A battery box beside a machinery skate needs a hinged cover that sheds dust and drips. The box is 800 mm wide and 297 mm deep. Its near wall, which carries three hinges, reaches 162 mm above the ground and its far wall 149 mm. The end walls rise to 183.5 mm, run level to 268 mm from the near face, then fall at 50 degrees. Contents reach 178 mm. A machine may hang over the box at 200 mm while uneven floor lifts the box by 13 mm at its castors, 242 mm from the near face. On the far wall a gauge, buttons and lamps stand out by up to 8 mm, within 107 mm of the middle and up to 134 mm high. Two catches pull down 293 mm either side of the middle, 306 mm from the near face. Brackets for gas springs fix under the top, 378 mm either side of the middle at depths of 98, 168 and 238 mm. We build 200 a year.

The overhanging machine limits the height. A 1.5 mm sheet lying on the end walls puts the top at 185 mm, 15 mm below the load and still clear of the contents. One sheet of 304, folded along its length, follows the end walls: a short hinge flange, the level top, the 50-degree slope and an upright skirt. The hinge flange ends 2 mm above the near wall and in line with it, and dust and drips would enter through that slit. So a self-adhesive strip of closed-cell EPDM, 20 mm wide and 3 mm thick, is stuck inside the flange between the end walls, reaching down to 155 mm so that it laps the near wall by 7 mm. Its backing film stays on the 9 mm below the flange, or the strip would stick to the wall and tear off when the lid is lifted.

The skirt comes down to 124 mm, 25 mm below the far wall's edge, so drips fall outside. It stands 306 mm from the near face, where the catches pull. The side flanges are 16 mm deep and stiffen the thin top. At 806 mm overall they clear the end walls by 1.5 mm each.

A notch 214 mm wide at its mouth removes the skirt and the foot of the slope in front of the gauge, buttons and lamps. It cuts only 4 mm up the slope, whose lower edge stands 5 mm outside the far wall and 5 mm below its top, so drips fall outside here too. The edge is still about 10 mm above the gauge. A cut of 12 mm would end flush with the wall's outer face and 1 mm above the wall, and drips could run in. Six 4.1 mm holes take rivets for the spring brackets. The cut rims are brushed to a 0.3 mm break, because hands lift the lid by them.

The model, in CadQuery:

```python
"""Lid. x = 0 is the middle of the box and z = 0 the ground; y = 0 lies 246 mm before the box's near face."""

from math import cos, radians, sin, tan
import cadquery as cq

SHEET_BREAK = 0.3
BOX_NEAR = 246
NEAR_TOP = 162
LID_W, LID_T, LID_TOP, LID_CREASE, LID_FAR, LID_SLOPE = 806, 1.5, 185, 516, 552, 50
LID_SKIRT_Z, LID_SIDE, LID_RELIEF = 124, 16, 2
NOTCH_W, NOTCH_MOUTH, NOTCH, NOTCH_LIP = 198, 214, 4, LID_T  # the slope still overhangs the far wall in the notch
LID_SIDE_YS = (BOX_NEAR + 8, LID_CREASE - 6)
LID_DROP = (LID_FAR - LID_CREASE) * tan(radians(LID_SLOPE))
LID_MID = LID_TOP - LID_T / 2
LID_LINE = [(BOX_NEAR + LID_T / 2, NEAR_TOP + 2), (BOX_NEAR + LID_T / 2, LID_MID), (LID_CREASE - LID_T / 2, LID_MID),
            (LID_FAR - LID_T / 2, LID_MID - LID_DROP), (LID_FAR - LID_T / 2, LID_SKIRT_Z)]
RIVET_X, RIVET_YS, RIVET_HOLE = 378, (344, 414, 484), 4.1


def cut_edges(part, thickness):
    """Both edges of a bent sheet's cut rim, all the way round."""
    def is_cut(face):
        return face.geomType() == "PLANE" and 2 * face.Area() < thickness * face.outerWire().Length()

    rim = part.faces().filter(is_cut).edges().vals()
    sheet = part.faces().filter(lambda f: not is_cut(f))
    return sheet.edges().filter(lambda e: any(e.isSame(r) for r in rim))


def folded(middle_line, thickness, workplane):
    """Section of bent sheet along its middle line; the inner radius of each bend is one thickness."""
    line = [cq.Vector(*p) for p in middle_line]
    ways = [(b - a).normalized() for a, b in zip(line, line[1:])]
    stops = [(line[0], ways[0])]
    for corner, before, after in zip(line[1:], ways, ways[1:]):
        run = 1.5 * thickness * tan(before.getAngle(after) / 2)
        stops += [(corner - before * run, before), (corner + after * run, after)]
    stops.append((line[-1], ways[-1]))

    left = [p + cq.Vector(-d.y, d.x) * (thickness / 2) for p, d in stops]
    right = [p - cq.Vector(-d.y, d.x) * (thickness / 2) for p, d in stops]
    section = workplane.moveTo(right[0].x, right[0].y)
    for face in (left, right[::-1]):
        section = section.lineTo(face[0].x, face[0].y)
        for start, end in zip(face[1:-1:2], face[2:-1:2]):  # each bend
            section = section.lineTo(start.x, start.y).tangentArcPoint((end.x, end.y), relative=False)
        section = section.lineTo(face[-1].x, face[-1].y)
    return section.close()


LID_RIVETS = [(side * RIVET_X, y) for side in (1, -1) for y in RIVET_YS]
LID_SIDE_X, LID_ROOT_X = LID_W / 2 - LID_T / 2, LID_W / 2 - 3 * LID_T
LID_SIDE_LINE = [(LID_ROOT_X, LID_MID), (LID_SIDE_X, LID_MID), (LID_SIDE_X, LID_TOP - LID_SIDE)]

slope = cq.Plane(origin=(0, *LID_LINE[3]), xDir=(1, 0, 0), normal=(0, sin(radians(LID_SLOPE)), cos(radians(LID_SLOPE))))
notch = [(-NOTCH_W / 2, -NOTCH), (NOTCH_W / 2, -NOTCH), (NOTCH_MOUTH / 2, -NOTCH_LIP), (NOTCH_MOUTH / 2, LID_SIDE), (-NOTCH_MOUTH / 2, LID_SIDE), (-NOTCH_MOUTH / 2, -NOTCH_LIP)]

# an EPDM strip inside the hinge flange shuts the slit above the near wall
part = folded(LID_LINE, LID_T, cq.Workplane("YZ")).extrude(LID_W / 2, both=True)
part = part.cut(cq.Workplane(slope).polyline(notch).close().extrude(LID_SIDE, both=True))  # clears the gauge

# side flanges with their reliefs
side_length = LID_SIDE_YS[1] - LID_SIDE_YS[0]
relief = (
    cq.Workplane("XY", origin=(LID_ROOT_X, LID_SIDE_YS[0] - LID_RELIEF, LID_MID))
    .box(LID_W - LID_ROOT_X, side_length + 2 * LID_RELIEF, 2 * LID_T, centered=(False, False, True))
)
flange = folded(LID_SIDE_LINE, LID_T, cq.Workplane("XZ", origin=(0, LID_SIDE_YS[0], 0))).extrude(-side_length)
part = part.cut(relief).cut(relief.mirror("YZ"))
part = part.union(flange).union(flange.mirror("YZ"))

part = cut_edges(part, LID_T).chamfer(SHEET_BREAK)
rivets = cq.Workplane("XY", origin=(0, 0, LID_TOP)).pushPoints(LID_RIVETS).circle(RIVET_HOLE / 2).extrude(-LID_T)

result = part.cut(rivets)
```
